- Final gear and shaft of a steering servo. It turns the horn, drives the angle sensor and stops at the ends of travel.
- Datum: gear underside on the axis, z up, mm.
- Driving pinion: 9 teeth, module 0.4, profile shift 0.45, at 10.28, z -0.2 to 5.7; ratio 4.67. Above it a Ø13.8 wheel turns at z 5.7 to 7.5.
- Bearings: 6x13x3.5 from z 0, inner ring fixed; 6x10x2.5 from z 8.1, inner ring turning.
- O-ring 5x1.2 between z 10.6 and 12.
- Horn: standard 25-tooth spline, Ø5.9, M3 screw, z 12 to 16.6.
- Sensor blade: Ø2, 1.54 thick, tip z 5.5.
- Stop track below: radius 7.2, 1.6 wide, floor z -2.2, round ends centred at ±107°. Travel ±90°.
- Cover wall: 8.9 from the axis.
- Stall: 2.45 N m, 123 N link pull at z 15.1.
- 3,000 yearly.

Teeth, spline and bearing seats must stay true to one another, so gear and shaft are one piece of 16MnCr5. It is turned, milled, broached, hobbed, case-hardened and ground.

The ratio gives 42 teeth, Ø17.4 over the tips, which clears the cover by 0.2 mm. The face is 5.3 wide for a tooth force of 290 N.

The lower bearing sits inside the gear, in a Ø12.995 seat pressed on its outer ring. That leaves 1.3 mm of rim under the tooth roots, and 1.15 mm at the seat's undercut. The upper journal is Ø5.992, so that ring slides on by hand. Both ground shoulders have undercuts.

The hub is Ø6.5 and passes the wheel above by 0.13 mm. The neck is the thinnest section, Ø5.2 round the M3 thread: 2450 / 24.5 mm³ = 100 MPa in shear at stall.

A 1.5 mm slot pinches the sensor blade. The stop lug is solid with the rim, 1 wide and 2 high; its ends match the track's and meet them at 95°.

CAD program (CadQuery, mm):

```python
"""Output gear."""

import math
import cadquery as cq

EDGE_BREAK = 0.2
PRESSURE_ANGLE, BACKLASH = 20, 0.01  # off each gear's tooth thickness; with the play of the other gears on their pins the output has 0.7 degrees
OUTPUT_WHEEL = dict(module=0.4, teeth=42, shift=-0.25, tip=17.4)
LEAD_IN = 0.15
OUTPUT_T = 5.3
OUTPUT_H = 16.6
HUB_D, HUB_H, HUB_FILLET = 6.5, 8.1, 0.4
NECK_D, NECK_W = 5.2, 1.4
SPLINE_D, SPLINE_ROOT_D, SPLINE_TEETH, SPLINE_CHAMFER = 5.9, 5.3, 25, 0.5  # standard 25T servo spline, V serration
SPLINE_TIP_W, SPLINE_ROOT_W = 0.1, 0.06  # lands; tooth and gap are both 0.35 at mid depth
HORN_THREAD, HORN_PITCH, HORN_THREAD_L, HORN_DRILL_L, HORN_SINK = 3, 0.5, 6, 7.5, 3.5  # standard M3 horn screw
UPPER_BEARING = dict(bore=6, outside=10, width=2.5, balls=11)
LOWER_BEARING = dict(bore=6, outside=13, width=3.5, balls=8)
JOURNAL_D = UPPER_BEARING["bore"] - 0.008
SEAT_D = LOWER_BEARING["outside"] - 0.005
UNDERCUT_W, UNDERCUT_DEPTH = 0.5, 0.15  # at both ground shoulders
RING_RELIEF_D, RING_RELIEF_H = 11.4, 0.3  # clears the lower bearing's inner ring and cage
SLOT_L, SLOT_W, SLOT_TOP = 3.6, 1.5, 5.8  # drives the sensor
STOP_R, STOP_W, STOP_OUT, STOP_ANGLE = 7.2, 1, 2, 12  # a solid lug under the rim, with ends that fit the track's
TRACK_W = 1.6


def polar(r, angle, about=(0, 0)):
    return about[0] + r * math.cos(math.radians(angle)), about[1] + r * math.sin(math.radians(angle))


def involute(angle):
    return math.tan(angle) - angle


NECK_Z = HUB_H + UPPER_BEARING["width"]
SPLINE_Z = NECK_Z + NECK_W


def root_diameter(gear):
    return gear["module"] * (gear["teeth"] - 2.5 + 2 * gear["shift"])


def flank(gear):
    """Radius and half tooth angle at points up an involute flank."""
    rack, pitch = math.radians(PRESSURE_ANGLE), gear["module"] * gear["teeth"] / 2
    base = pitch * math.cos(rack)
    thickness = gear["module"] * (math.pi / 2 + 2 * gear["shift"] * math.tan(rack)) - BACKLASH
    at_base = thickness / (2 * pitch) + involute(rack)
    radii = [base + (gear["tip"] / 2 - base) * share for share in (0, 0.15, 0.4, 0.7, 1)]
    return [(r, math.degrees(at_base - involute(math.acos(base / r)))) for r in radii]


def teeth(gear):
    """The outline of a spur gear with a tooth on +X."""
    root_r, step = root_diameter(gear) / 2, 360 / gear["teeth"]
    side = flank(gear)
    foot, tip_r = side[0][1], side[-1][0]
    outline = cq.Workplane().moveTo(*polar(root_r, -foot))
    for middle in (k * step for k in range(gear["teeth"])):
        rise = [polar(r, middle - half) for r, half in side]
        fall = [polar(r, middle + half) for r, half in reversed(side)]
        outline = (
            outline.lineTo(*rise[0])
            .spline(rise[1:], includeCurrent=True)
            .threePointArc(polar(tip_r, middle), fall[0])
            .spline(fall[1:], includeCurrent=True)
            .lineTo(*polar(root_r, middle + foot))
            .threePointArc(polar(root_r, middle + step / 2), polar(root_r, middle + step - foot))
        )
    return outline.close()


def serration():
    """The corners of the spline's outline, with a tooth on +X."""
    step = 360 / SPLINE_TEETH
    tip, root = math.degrees(SPLINE_TIP_W / SPLINE_D), step / 2 - math.degrees(SPLINE_ROOT_W / SPLINE_ROOT_D)
    tooth = [(SPLINE_ROOT_D, -root), (SPLINE_D, -tip), (SPLINE_D, tip), (SPLINE_ROOT_D, root)]
    return [polar(d / 2, k * step + angle) for k in range(SPLINE_TEETH) for d, angle in tooth]


def track_outline(angle):
    """The stop track, or as much of it as the lug fills."""
    inner, outer, end_r = STOP_R - TRACK_W / 2, STOP_R + TRACK_W / 2, TRACK_W / 2
    return (
        cq.Workplane()
        .moveTo(*polar(inner, -angle))
        .threePointArc(polar(inner, 0), polar(inner, angle))
        .threePointArc(polar(end_r, angle + 90, polar(STOP_R, angle)), polar(outer, angle))
        .threePointArc(polar(outer, 0), polar(outer, -angle))
        .threePointArc(polar(end_r, -angle - 90, polar(STOP_R, -angle)), polar(inner, -angle))
        .close()
    )


def cylinder(d, height):
    return cq.Workplane().circle(d / 2).extrude(height)


def horn_spline():
    r, length = SPLINE_D / 2, OUTPUT_H - SPLINE_Z
    return (
        cq.Workplane()
        .polyline(serration())
        .close()
        .extrude(length)
        .intersect(cq.Workplane(obj=cq.Solid.makeCone(r - EDGE_BREAK, r - EDGE_BREAK + length, length)))
        .intersect(cq.Workplane(obj=cq.Solid.makeCone(r - SPLINE_CHAMFER + length, r - SPLINE_CHAMFER, length)))
    )


def undercut(d):
    """A groove in a face of this diameter, from z = 0."""
    return cq.Workplane().circle(d / 2 + UNDERCUT_DEPTH).circle(d / 2 - UNDERCUT_DEPTH).extrude(UNDERCUT_W)


top_r = OUTPUT_WHEEL["tip"] / 2 - EDGE_BREAK
gear = (
    teeth(OUTPUT_WHEEL)
    .extrude(OUTPUT_T)
    .intersect(cq.Workplane(obj=cq.Solid.makeCone(top_r + OUTPUT_T, top_r, OUTPUT_T)))
    .union(cylinder(HUB_D, HUB_H))
    .edges(cq.selectors.NearestToPointSelector((0, 0, OUTPUT_T)))
    .fillet(HUB_FILLET)
    .union(cylinder(JOURNAL_D, NECK_Z))
    .faces(">Z")
    .edges()
    .chamfer(LEAD_IN)
    .cut(undercut(JOURNAL_D).translate((0, 0, HUB_H)))
    .union(cylinder(NECK_D, SPLINE_Z))
    .union(horn_spline().translate((0, 0, SPLINE_Z)))
)
horn_end = cq.Plane(origin=(0, 0, OUTPUT_H))
gear = gear.copyWorkplane(cq.Workplane(horn_end)).hole(HORN_THREAD - HORN_PITCH, HORN_DRILL_L)
gear = gear.copyWorkplane(cq.Workplane(horn_end)).cskHole(HORN_THREAD, HORN_SINK, 90, HORN_THREAD_L)

# Lower bearing's seat, sensor slot and stop lug
gear = (
    gear.cut(cylinder(SEAT_D, LOWER_BEARING["width"]))
    .faces("<Z")
    .edges(cq.selectors.NearestToPointSelector((0, 0, 0)))
    .chamfer(STOP_R - (STOP_W + SEAT_D) / 2)
    .cut(undercut(SEAT_D).translate((0, 0, LOWER_BEARING["width"] - UNDERCUT_W)))
    .cut(cylinder(RING_RELIEF_D, LOWER_BEARING["width"] + RING_RELIEF_H))
    .cut(cq.Workplane().slot2D(SLOT_L, SLOT_W).extrude(SLOT_TOP))
)
lug = (
    cq.Workplane()
    .circle(STOP_R + STOP_W / 2)
    .circle(STOP_R - STOP_W / 2)
    .extrude(-STOP_OUT)
    .intersect(track_outline(STOP_ANGLE).extrude(-STOP_OUT))
)

result = gear.union(lug)
```
